The rotating forearm of a robot joins a gear in the elbow to the wrist, 278 mm ahead, while a 22 mm drive shaft turns inside it. Measured forward from its rear face, two bearings of 60 mm bore lie at 0 to 10 and 22 to 32 mm, and a 70 mm shaft seal at 32 to 42, where the fixed housing ends. The gear has a 34 mm spigot 9 mm long and eight M5 screws on a 47 mm circle. Shims 1 to 5 mm thick, drawn as 3, lie between gear and rear face and set the play of its teeth, so the spigot enters the tube by 4 to 8 mm, drawn as 6. Ahead of the spigot, a 32 mm seal 7 mm wide must keep the gear's oil out of the tube. At the front, the wrist brings a 76 mm spigot 6 mm long and four M8 screws on a 94 mm circle, at 45° to the vertical. Bending reaches 450 N m at most and torque 100 N m; 2,000 are made a year.

The part is a slim neck at the rear and a wide hollow tube ahead of it. Sand casting round one core gives both, and ductile iron also serves as the track of the 70 mm seal; aluminium would need a steel sleeve there.

The neck is 60.01 mm for the bearings and 70 mm under the seal. With its 26 mm bore, 450 N m gives 22 MPa, so strength is ample where the diameter is smallest.

Past the housing the outside grows to about 104 mm, narrows to 93 and flares to 114 for the M8 threads. The core widens with it and leaves walls of about 10 mm up to the flare.

The rear face has a 34 mm pilot bore 9 mm deep, then a 32 mm seat for the oil seal, and eight M5 threads. The front has a 76 mm pilot 8 mm deep. Both ends are turned, so that journals and pilots run true. A drilled mark shows the zero.

The part in CadQuery (millimetres):

```python
"""Forearm tube. Z runs forward from the elbow's axis, so the rear face lies at Z = 190; Y points up at the tube's zero."""

import math
import cadquery as cq


def polar(r, angle):
    return r * math.cos(math.radians(angle)), r * math.sin(math.radians(angle))


def circle_of(d, count, first=0):
    return [polar(d / 2, first + 360 * k / count) for k in range(count)]


FOREARM = 600
SEAT = 0.01  # interference of pressed bearing rings
SHIM = 0.5  # between the front bearing and its shoulder, as drawn; the fitter picks the thickness that preloads the bearings
PITCH = {5: 0.8, 8: 1.25}
ROLL_JOINT = 190
NOSE_END = 232
TUBE_BEARING = (60, 78, 10)  # a pair back to back, whose lines of contact spread to 54 apart
TUBE_BEARINGS, TUBE_SEAL = (ROLL_JOINT, 212), (70, 90, 10)
SHAFT_SEAL = (22, 32, 7)
NECK_SEAL_FLOOR = ROLL_JOINT + 17
TUBE_BORE, WRIST_PILOT, WRIST_JOINT = 34, 76, -132
WHEEL_4_SCREWS = circle_of(47, 8)
TUBE_END = FOREARM + WRIST_JOINT
TUBE_SKIN = [(52, NOSE_END - 1), (46.5, 434), (57, 450), (57, TUBE_END)]
TUBE_CORE = [(13, NECK_SEAL_FLOOR), (13, 244), (41, 256), (36, 430), (34, 445), (34, TUBE_END - 8)]
TUBE_SHOULDER = TUBE_BEARINGS[1] + TUBE_BEARING[2] + SHIM
WRIST_SCREWS = circle_of(94, 4, 45)


def revolved(points):
    return cq.Workplane("XZ").polyline(points).close().revolve(360, (0, 0, 0), (0, 1, 0))


def pilot_hole(d, depth):
    """Diameter and depth of the drilled hole under a thread."""
    return round(d - PITCH[d] + 0.01, 1), depth + 2 * PITCH[d]


def tapped(d, depth):
    """What one tapped hole takes away, with its mouth at the origin."""
    pilot, floor = pilot_hole(d, depth)
    tip = floor + pilot / 2 * math.tan(math.radians(31))
    return revolved([(0, 0), (d / 2, 0), (d / 2, -depth), (pilot / 2, -depth), (pilot / 2, -floor), (0, -tip)])


def drilled(d, depth):
    """What one drilled hole takes away, with its mouth at the origin."""
    tip = depth + d / 2 * math.tan(math.radians(31))
    return revolved([(0, 0), (d / 2, 0), (d / 2, -depth), (0, -tip)])


# bearing journal and seal track, with chamfers of 1 on their standing corners
bearing_r, seal_r = (TUBE_BEARING[0] + SEAT) / 2, TUBE_SEAL[0] / 2
journal = [
    (bearing_r - 1, ROLL_JOINT),
    (bearing_r, ROLL_JOINT + 1),
    (bearing_r, TUBE_SHOULDER),
    (seal_r - 1, TUBE_SHOULDER),
    (seal_r, TUBE_SHOULDER + 1),
    (seal_r, NOSE_END + 2),
]

# the tapered skin starts at the machined face behind the nose
(r0, z0), (r1, z1) = TUBE_SKIN[:2]
skin = [(r0 + (r1 - r0) * (NOSE_END + 2 - z0) / (z1 - z0), NOSE_END + 2), *TUBE_SKIN[1:]]

# shaft bore, drive shaft seal, cored room and wrist pilot
bore_r, neck_seal_r, pilot_r = TUBE_BORE / 2, SHAFT_SEAL[1] / 2, WRIST_PILOT / 2
room = [
    (bore_r + 0.5, ROLL_JOINT),
    (bore_r, ROLL_JOINT + 0.5),
    (bore_r, ROLL_JOINT + 9),
    (neck_seal_r + 0.5, ROLL_JOINT + 9),
    (neck_seal_r, ROLL_JOINT + 9.5),
    (neck_seal_r, NECK_SEAL_FLOOR),
    *TUBE_CORE,
    (pilot_r, TUBE_END - 8),
    (pilot_r, TUBE_END - 0.5),
    (pilot_r + 0.5, TUBE_END),
]

half = (
    cq.Sketch()
    .polygon([*journal, *skin, *room[::-1], journal[0]])
    .vertices(cq.selectors.BoxSelector((45, TUBE_SKIN[1][1] - 1, -1), (60, TUBE_SKIN[2][1] + 1, 1)))
    .fillet(22)
)
tube = cq.Workplane("XZ").placeSketch(half).revolve(360, (0, 0, 0), (0, 1, 0))

wheel_screw = tapped(5, 14).val()
wheel_screws = (
    cq.Workplane(cq.Plane((0, 0, ROLL_JOINT), (1, 0, 0), (0, 0, -1)))
    .pushPoints(WHEEL_4_SCREWS)
    .eachpoint(lambda loc: wheel_screw.moved(loc), True)
)

wrist_screw = tapped(8, 13).val()
wrist_screws = (
    cq.Workplane("XY", origin=(0, 0, TUBE_END))
    .pushPoints(WRIST_SCREWS)
    .eachpoint(lambda loc: wrist_screw.moved(loc), True)
)

# a drill's point; the marks on both sides of a joint stand in line at its zero
zero_mark = drilled(2.5, 1).rotate((0, 0, 0), (1, 0, 0), -90).translate((0, TUBE_SKIN[0][0], NOSE_END + 6))

result = tube.cut(wheel_screws).cut(wrist_screws).cut(zero_mark)
```
